Each turn of a handwheel must move a rotary table 4° through a bronze wheel with 90 teeth of module 1, 92 mm outside, at 55 mm centre distance, and the work must not drive the handwheel back. Along the shaft from the middle of the mesh, an oiled sleeve with a 15 mm bore supports it from 28 to 110 mm only, with a 2 mm thrust washer of 22 mm diameter at each end; an M14 × 1.25 collar 8 mm wide follows, then the handwheel's 12 mm bore from 122 to 148 mm, with a 4 mm key and an M6 end screw. A 10 Nm cut puts 222 N along the shaft, the whole unit goes in endwise through a 30 mm hole lying 3 mm off the shaft's axis, and 600 a year are needed.

Ninety teeth and 4° a turn call for a single-start worm, and the centre distance leaves it a 20 mm pitch diameter. Its lead angle is atan(1/20) = 2.9°, below the 5.7° friction angle at a coefficient of 0.1, so the work can't drive it.

The 22 mm worm reaches 11 + 3 = 14 mm from the hole's centre and passes its 15 mm radius. The wheel's tips dip into it over 2√(46² − 44²) = 27 mm, so it is 30 mm long, chamfers included.

Next to it a 17 mm neck lies just below the thread's root and lets the cutter run out.

The shaft then steps down from 15 to 14 to 12 mm, so everything slides on from the handwheel end. It stops 1 mm inside the handwheel's bore, so the end screw clamps the hub.

42CrMo4 is turned, the worm cut, and the shaft nitrided for a hard surface against bronze; the journal is ground.

The part in FreeCAD (millimetres):

```python
"""Worm shaft."""

import FreeCAD as App
import Part
from FreeCAD import Vector
from math import dist, pi, radians, tan

PLAY = 0.04  # running fits, taken off the shaft
TIGHT = 0.02  # light press fits, and the play of seats that locate
EDGE = 0.5  # broken edges
UNDERCUT_R = 0.5  # at ground shoulders
MODULE = 1
PRESSURE = 20
WORM_PD = 20
BACKLASH = 0.06
LEAD = pi * MODULE
WORM_D = WORM_PD + 2 * MODULE
TOOTH_H = 2.25 * MODULE
WORM_L, WORM_CHAMFER, WORM_NECK, WORM_NECK_D, WORM_SHOULDER, JOURNAL_D = 30, 2.5, 21, 17, 26, 15
WORM_FILLET = 1
WASHER_T = 2
DRUM_X = 110
COLLAR_THREAD = 14
COLLAR_X = DRUM_X + WASHER_T + TIGHT
RELIEF_D, RELIEF_X = 12.2, (COLLAR_X - 0.5, COLLAR_X + 2)
SEAT_D = 12
SEAT_X = 122
DRIVE_KEY_X = 128
DRIVE_KEY = 4
DRIVE_KEY_L = 10
KEYWAY_SHAFT = 2.5
DISH_X = 148
SHAFT_END, SHAFT_TAP = DISH_X - 1, 10
PITCH = {3: 0.5, 4: 0.7, 5: 0.8, 6: 1, 8: 1.25, 10: 1.5}

Z = Vector(0, 0, 1)


def chamfered(corners):
    """Corners (r, z) or (r, z, chamfer) as plain points."""
    points = []
    for n, (r, z, *size) in enumerate(corners):
        for other in (corners[n - 1], corners[(n + 1) % len(corners)]) if size else ():
            share = size[0] / dist((r, z), other[:2])
            points.append(Vector(r + (other[0] - r) * share, 0, z + (other[1] - z) * share))
        if not size:
            points.append(Vector(r, 0, z))
    return points


def turned(corners):
    points = chamfered(corners)
    return Part.Face(Part.makePolygon(points + points[:1])).revolve(Vector(), Z, 360)


def drilled(d, depth, core=None, core_depth=None):
    """A blind hole down from z = 0; a tapped one goes on at its core size. It ends in the drill's point."""
    core, core_depth = core or d, core_depth or depth
    steps = [(d / 2, -depth), (core / 2, -depth)] if core != d else []
    return turned([(0, 0), (d / 2, 0), *steps, (core / 2, -core_depth), (0, -core_depth - core / 2 / tan(radians(70)))])


def tapped(d, depth):
    return drilled(d, depth, round(d - PITCH[d] + 0.01, 1), depth + 3 * PITCH[d])


WORM_ROOT = WORM_D / 2 - TOOTH_H
JOURNAL_R = (JOURNAL_D - PLAY) / 2
WORM = [(0, -WORM_L / 2), (WORM_D / 2, -WORM_L / 2, WORM_CHAMFER), (WORM_D / 2, WORM_L / 2 - WORM_CHAMFER), (WORM_NECK_D / 2, WORM_L / 2), (WORM_NECK_D / 2, WORM_NECK),
        (WORM_D / 2, WORM_NECK), (WORM_D / 2, WORM_SHOULDER), (JOURNAL_R, WORM_SHOULDER)]
JOURNAL = [(JOURNAL_R, WORM_SHOULDER + 2 * UNDERCUT_R), (JOURNAL_R, RELIEF_X[0]),
           (RELIEF_D / 2, RELIEF_X[0]), (RELIEF_D / 2, RELIEF_X[1]), (COLLAR_THREAD / 2, RELIEF_X[1]), (COLLAR_THREAD / 2, SEAT_X),
           ((SEAT_D - TIGHT) / 2, SEAT_X), ((SEAT_D - TIGHT) / 2, SHAFT_END, EDGE), (0, SHAFT_END)]
GROOVE_TIP = LEAD / 2 + BACKLASH - 2 * (TOOTH_H - MODULE) * tan(radians(PRESSURE))

# the flanks are finish-cut, nitrided and polished, not ground
mouth = GROOVE_TIP / 2 + (TOOTH_H + 0.2) * tan(radians(PRESSURE))
path = Part.Wire(Part.makeHelix(LEAD, LEAD, WORM_PD / 2))
profile = Part.makePolygon([
    Vector(WORM_ROOT, 0, -GROOVE_TIP / 2),
    Vector(WORM_D / 2 + 0.2, 0, -mouth),
    Vector(WORM_D / 2 + 0.2, 0, mouth),
    Vector(WORM_ROOT, 0, GROOVE_TIP / 2),
    Vector(WORM_ROOT, 0, -GROOVE_TIP / 2),
])
groove = path.makePipeShell([profile], True, True)

# the shaft, with the undercut at the journal's shoulder
worm = chamfered(WORM)
journal = chamfered(JOURNAL)
undercut = Part.Arc(worm[-1], Vector(JOURNAL_R - UNDERCUT_R, 0, WORM_SHOULDER + UNDERCUT_R), journal[0]).toShape()
outline = Part.Wire([*Part.makePolygon(worm).Edges, undercut, *Part.makePolygon(journal + worm[:1]).Edges])
shaft = Part.Face(outline).revolve(Vector(), Z, 360).rotated(Vector(), Z, 90)

neck = [e for e in shaft.Edges
        if isinstance(e.Curve, Part.Circle)
        and abs(e.CenterOfMass.z - WORM_NECK) < 0.1
        and abs(e.Curve.Radius - WORM_NECK_D / 2) < 0.01]
shaft = shaft.makeFillet(WORM_FILLET, neck)

for n in range(-6, 6):
    shaft = shaft.cut(groove.translated(Vector(0, 0, n * LEAD)))

# keyway
x = SEAT_D / 2 - KEYWAY_SHAFT
y = DRIVE_KEY / 2
low = DRIVE_KEY_X - DRIVE_KEY_L / 2
high = DRIVE_KEY_X + DRIVE_KEY_L / 2
slot = Part.Wire([
    Part.LineSegment(Vector(x, -y, low + y), Vector(x, -y, high - y)).toShape(),
    Part.Arc(Vector(x, -y, high - y), Vector(x, 0, high), Vector(x, y, high - y)).toShape(),
    Part.LineSegment(Vector(x, y, high - y), Vector(x, y, low + y)).toShape(),
    Part.Arc(Vector(x, y, low + y), Vector(x, 0, low), Vector(x, -y, low + y)).toShape(),
])
shaft = shaft.cut(Part.Face(slot).extrude(Vector(DRIVE_KEY, 0, 0)))

shaft = shaft.cut(tapped(6, SHAFT_TAP).translated(Vector(0, 0, SHAFT_END)))

result = shaft
Part.show(result)
```
